- Keeps two spindle bearings apart in a glue dispenser.
- The bearings are sealed 6001s, 12 × 28 × 8 mm, in one 28 mm housing bore. Their facing sides stand 16 mm apart.
- Only the outer rings may be touched. Seals and inner rings turn or flex, and a 12 mm shaft runs through the middle.
- It is slipped in by hand between the bearings during assembly.
- Axial load: about 120 N either way, when a hub is pressed on or pulled off the shaft. It stands still in use.
- 300 a year.

A plain ring does the job, turned from stainless 303 bar. Its length is the 16 mm between the bearings, and its two faces must be parallel, or they would tilt the outer rings.

The outside is 27.9 mm, which leaves 0.1 mm in the housing bore, so it slides in and does not fight the bearings for position. Bevels of 0.3 mm at both ends ease it in and clear the corners.

The bore is 24 mm. That keeps the ring on the outer rings and leaves 6 mm around the shaft. The end faces run from 24 to 27.3 mm, an area of 133 mm², so 120 N presses on them with less than 1 MPa.

The model, in FreeCAD:

```python
"""Bearing spacer."""

import FreeCAD as App
import Part
from FreeCAD import Vector

SPACER_L = 16
SPACER_OUT = [(27.3, 0), (27.9, 0.3), (27.9, SPACER_L - 0.3), (27.3, SPACER_L)]
SPACER_IN = [(24, 0), (24, SPACER_L)]


def turned(profile):
    points = [(0, profile[0][1]), *((d / 2, z) for d, z in profile), (0, profile[-1][1])]
    points.append(points[0])
    outline = Part.makePolygon([Vector(x, 0, z) for x, z in points])
    return Part.Face(outline).revolve(Vector(0, 0, 0), Vector(0, 0, 1), 360)


spacer = turned(SPACER_OUT).cut(turned(SPACER_IN))

result = spacer
Part.show(result)
```
